One shaft design is wanted for all four axles of a tracked robot, driven or idle: 40 a year. Distances run outward from the bearing's inner side.

- Bearing, bore 20 mm: 0 to 16, kept on the shaft by a DIN 471 circlip.
- Track pulley, plastic, bore 20: 26.5 to 72.5, key 6 × 6 × 40. It needs 0.4 mm of end room.
- Drive belt pulley, bore 15: −55.5 to −35.5, key 5 × 5 × 16. The shaft reaches it through a 17 mm hole that ends at −3.5.
- Outer end: an M10 screw and washer normally, or a wheel's stub shaft. That has two dogs 5.9 mm wide and 3.5 high, and a bolt reaching 35.6 mm in.
- Torque: 5.35 N m, 7.8 at peak. Belt pull at peak: 272 N.
- Ground load: 740 N, at 46.5 on tracks and at 105.9 on a wheel.
- Dry, dusty conditions.

Everything sits on one axis, in diameters that fall from a collar toward both ends, so the shaft is turned from both ends in 6061-T6, and the keyways and cross slot are milled afterwards.

A 25 mm collar fills the gap from 16 to 26.5 and locates both bearing and pulley. The bearing seat is 20.01 mm for a press fit; the pulley seat is 19.97 mm, so the pulley slides off. The end stands 0.4 mm beyond the pulley, so the washer clamps on metal and the plastic can swell.

On tracks, the ground load bends the 20 mm seat with 740 × 38.5 = 28.5 N m at the bearing's middle, or 36 MPa. On a wheel the lever is 97.9 mm, which gives 72.4 N m and 92 MPa there, and about 95 MPa where thread and keyway weaken the pulley seat. The belt stub is 14.97 mm, to pass the 17 mm hole. At its 1.5 mm fillet, 272 N × 42.6 mm gives 35 MPa. Yield is about 240, which leaves room for single knocks. But the ground load's bending reverses with every turn, and over a long life 6061-T6 endures only some 97 MPa even without corners and keyways. On a wheel, 740 N must therefore not be a steady load.

The M10 thread is 40 mm deep, and a slot 6 wide and 4 deep takes the dogs. Only 1.5 mm of wall remains between thread and keyway, so the bolt's torque must be limited. Idle axles carry an unused stub, the price of one design.

CAD program (CadQuery, mm):

```python
"""Track shaft. From its inner end along +z: stub for the belt pulley, bearing seat, collar, seat of the track pulley. The brief's zero, the bearing's inner side, lies at z = 55.5."""

import cadquery as cq

LEAD_IN = 0.5
TRACK_Y = 222
FRAME_INSIDE = 300
PROFILE_T = 20
WALL_Y = FRAME_INSIDE / 2
SIDE_Y = WALL_Y + PROFILE_T
BEARING_ID = 20
BEARING_W = 16
HUB_SEAT_Z = 5.5
SHAFT_GROOVE_D = 19
SHAFT_GROOVE_W = 1.3
PULLEY_W = 52
PULLEY_BOSS_SUNK = 6
PULLEY_Y = TRACK_Y - PULLEY_W / 2  # inner face
SEAT_D, SEAT_PLAY, COLLAR_D = 20, 0.03, 25
BEARING_GRIP, KEY_GRIP = 0.01, 0.02  # k6 seats, P9 keyways
STUB_D, STUB_END_Y, STUB_FILLET = 15, 120, 1.5
SHAFT_LAND, END_FLOAT = 1.6, 0.4  # washer or wheel shaft is clamped to the shaft's end, and the polyamide is left room to swell
# DIN 6885 A: width and height, length, depth in the shaft
AXLE_KEY = (6, 40, 3.5)
STUB_KEY = (5, 16, 3)
AXLE_THREAD = 10
AXLE_THREAD_L = 40
DOG_SLOT_W, DOG_SLOT_DEEP = 6, 4  # across the track shaft's end, for the wheel shaft's dogs
SHAFT_SEAT_Z = SIDE_Y + HUB_SEAT_Z - STUB_END_Y
SHAFT_STEP_Z = SHAFT_SEAT_Z - SHAFT_GROOVE_W - SHAFT_LAND
SHAFT_COLLAR_Z = SHAFT_SEAT_Z + BEARING_W
SHAFT_PULLEY_Z = PULLEY_Y + PULLEY_BOSS_SUNK - STUB_END_Y
SHAFT_L = PULLEY_Y + PULLEY_W + END_FLOAT - STUB_END_Y
SHAFT_KEY_Z = (SHAFT_PULLEY_Z + SHAFT_L) / 2
SMALL_FACE = 17
SMALL_FLANGE_T = 1.5
SMALL_L = SMALL_FACE + 2 * SMALL_FLANGE_T


def keyway(d, z, key):
    """A closed keyway on the +x side of a shaft along z."""
    side, length, sunk = key
    return (
        cq.Workplane("YZ", origin=(d / 2 - sunk, 0, z))
        .slot2D(length - KEY_GRIP, side - KEY_GRIP, 90)
        .extrude(side)
    )


stub_r = (STUB_D - SEAT_PLAY) / 2
bearing_r = (BEARING_ID + BEARING_GRIP) / 2
pulley_r = (SEAT_D - SEAT_PLAY) / 2

shaft = (
    cq.Workplane("XZ")
    .lineTo(stub_r - LEAD_IN, 0)
    .lineTo(stub_r, LEAD_IN)
    .lineTo(stub_r, SHAFT_STEP_Z - STUB_FILLET)
    .tangentArcPoint((STUB_FILLET, STUB_FILLET))
    .lineTo(bearing_r - LEAD_IN, SHAFT_STEP_Z)
    .lineTo(bearing_r, SHAFT_STEP_Z + LEAD_IN)
    .lineTo(bearing_r, SHAFT_SEAT_Z - SHAFT_GROOVE_W)
    .lineTo(SHAFT_GROOVE_D / 2, SHAFT_SEAT_Z - SHAFT_GROOVE_W)
    .lineTo(SHAFT_GROOVE_D / 2, SHAFT_SEAT_Z)
    .lineTo(bearing_r, SHAFT_SEAT_Z)
    .lineTo(bearing_r, SHAFT_COLLAR_Z)
    .lineTo(COLLAR_D / 2, SHAFT_COLLAR_Z)
    .lineTo(COLLAR_D / 2, SHAFT_PULLEY_Z)
    .lineTo(pulley_r, SHAFT_PULLEY_Z)
    .lineTo(pulley_r, SHAFT_L - LEAD_IN)
    .lineTo(pulley_r - LEAD_IN, SHAFT_L)
    .lineTo(0, SHAFT_L)
    .close()
    .revolve(360, (0, 0), (0, 1))
    .faces(">Z").workplane()
    .hole(AXLE_THREAD, AXLE_THREAD_L)
    .faces(">Z").workplane()
    .rect(DOG_SLOT_W, COLLAR_D)
    .cutBlind(-DOG_SLOT_DEEP)
    .cut(keyway(SEAT_D, SHAFT_KEY_Z, AXLE_KEY))
    .cut(keyway(STUB_D, SMALL_L / 2, STUB_KEY))
)

result = shaft
```
